A 27 g indoor quadcopter needs this propeller for the two rotors that turn counter-clockwise seen from above, so 40,000 a year before spares. It pushes by hand onto a plain 0.8 mm motor shaft and must lift at up to 45,000 rpm with a peak torque of 1.4 mN m.

Measured up from the top face of the motor, the shaft ends at 5 mm, the motor's socket at 0.3 mm and the struts at 0.2 mm. The duct around it has a 32 mm bore up to 3.6 mm, then flares to its lip at 5.8 mm. Blades will strike gates and curtains. The thinnest wall the moulder can fill is between 0.6 and 1 mm, depending on the plastic.

Thin blades that survive a strike point to nylon, since polycarbonate would need 1 mm walls. I mould PA6 through a gate on top of the hub. It comes out at 30.8 mm and swells to 31 mm in room air, leaving 0.5 mm to the duct.

The three blades are widest, 5.75 mm, at two thirds of the radius. Their pitch angle falls from about 45° at the hub to under 20° at the tip, because the tip moves faster. Axially they thin from 1 mm at the hub to 0.6 mm, with 0.25 mm edges.

A round press fit would keep the small hub stretched all round. The bore is 0.84 mm instead, with three flats that touch a 0.74 mm circle and crush locally onto the shaft. It is 4 mm deep, so the shaft bottoms with the hub 1 mm above the motor. Three 0.7 mm holes, centred 1.38 mm from the axis, core out the hub and leave 0.6 mm both beside the bore and on their outer side. Holes of 1 mm, centred at 1.35 mm, would leave only 0.43 mm and 0.5 mm, both under the 0.6 mm that the moulder can fill.

Above and between the blades the upper mould half forms the hub, which widens downward by 1°. Under the blades, where the lower mould half draws downward, that slope would catch by up to 0.07 mm, so there the hub narrows downward by 1° instead. Where the two slopes meet between the blades, they leave a step of up to 0.19 mm.

CAD program (CadQuery, mm):

```python
"""Propeller CCW. z = 0 is the underside of the hub, 1 mm above the motor's top face; MOTOR_Z and PROP_Z are heights above the floor that the quadcopter stands on."""

from math import cos, pi, radians, tan
import cadquery as cq

DRAFT = 1
CAN_L = 15
SHAFT_D, SHAFT_OUT = 0.8, 5
MOTOR_Z = 3.2
PROP_D, BLADES, PROP_Z = 30.8, 3, 19.2  # the nylon swells to 31 in room air
HUB_D, HUB_H = 4.8, 5.4
PROP_BORE, PROP_GRIP = SHAFT_D + 0.04, 0.03  # three flats in the bore crush on the shaft, and spare the hub its hoop strain
CORE_D, CORE_R, CORE_DEPTH = 0.7, 1.38, 2.5  # leaves walls of 0.6 on both sides
BLADE_EDGE = 0.25
BLADE = [  # station, chord in plan, height of trailing edge, of leading edge, camber, thickness along the axis
    (1, 1.7, 1.1, 4.1, 0.1, 1.3), (2.6, 3.05, 1.2, 4.2, 0.25, 1), (4.5, 4.4, 1.3, 4.3, 0.4, 0.8), (7, 5.55, 1.4, 4.2, 0.5, 0.72),
    (10.3, 5.75, 1.5, 3.8, 0.5, 0.68), (13.2, 4.6, 1.5, 3.1, 0.35, 0.65), (15.7, 2.3, 1.5, 2.2, 0.15, 0.62)]
AEROFOIL = [(0, 0), (0.04, 0.45), (0.12, 0.85), (0.3, 1), (0.5, 1), (0.75, 1), (0.9, 0.9), (0.97, 0.5), (1, 0)]  # share of the chord from the trailing edge, share of the thickness between edge and crest


def slope(height, angle=DRAFT):
    return height * tan(radians(angle))


def camber_line(chord, trailing, leading, camber):
    return [(u * chord, trailing + u * (leading - trailing) + 4 * u * (1 - u) * camber) for u, _ in AEROFOIL]


def blade_section(station, chord, trailing, leading, camber, thick):
    """A thin cambered aerofoil, square to the straight trailing edge."""
    middle = camber_line(chord, trailing, leading, camber)
    halves = [(BLADE_EDGE + share * (thick - BLADE_EDGE)) / 2 for _, share in AEROFOIL]
    over, under = [[(y, z + side * half) for (y, z), half in zip(middle, halves)] for side in (1, -1)]
    return (
        cq.Workplane("YZ", origin=(station, 0, 0))
        .spline(over)
        .lineTo(*under[-1])
        .spline(under)
        .moveTo(*over[0])
        .lineTo(*under[0])
        .wire()
        .val()
    )


sections = [blade_section(*row) for row in BLADE]
blade = cq.Workplane(obj=cq.Solid.makeLoft(sections)).intersect(
    cq.Workplane("XY").circle(PROP_D / 2).extrude(HUB_H)
)

# what the hub loses under a blade, so that it narrows downward in the lower mould half
relief = (
    cq.Workplane("YZ")  # its top hides in the blade's root, and its sides lean 5 degrees where the mould halves shut
    .polyline([(-1.3, 0), (1.6, 0), (1.2, 4.2), (-1.2, 1.1)])
    .close()
    .extrude(HUB_D)
    .cut(cq.Workplane(obj=cq.Solid.makeCone(HUB_D / 2 - 1.5 * slope(HUB_H), HUB_D / 2 - slope(HUB_H) / 2, HUB_H)))
)

propeller = (
    cq.Workplane(obj=cq.Solid.makeCone(HUB_D / 2 + slope(HUB_H) / 2, HUB_D / 2 - slope(HUB_H) / 2, HUB_H))
    .faces(">Z")
    .edges()
    .fillet(0.3)
)
for i in range(BLADES):
    propeller = propeller.cut(relief.rotate((0, 0, 0), (0, 0, 1), 28 + i * 360 / BLADES))  # the middle of each blade's root
for i in range(BLADES):
    propeller = propeller.union(blade.rotate((0, 0, 0), (0, 0, 1), i * 360 / BLADES))

# the hub is cored out between the blades
cores = (
    cq.Workplane("XY", origin=(0, 0, HUB_H))
    .polarArray(CORE_R, 90, 360, BLADES)
    .circle(CORE_D / 2)
    .extrude(-CORE_DEPTH)
)

# the shaft bottoms in its bore
bore_depth = MOTOR_Z + CAN_L + SHAFT_OUT - PROP_Z
flats = (
    cq.Workplane("XY")
    .polygon(BLADES, 2 * (SHAFT_D / 2 - PROP_GRIP) / cos(pi / BLADES))
    .extrude(bore_depth)
    .rotate((0, 0, 0), (0, 0, 1), 90)
)
bore = cq.Workplane("XY").circle(PROP_BORE / 2).extrude(bore_depth).intersect(flats)
lead_in = cq.Workplane(obj=cq.Solid.makeCone(PROP_BORE / 2 + 0.2, PROP_BORE / 2 - 0.1, 0.5))

result = propeller.cut(cores).cut(bore).cut(lead_in)
```
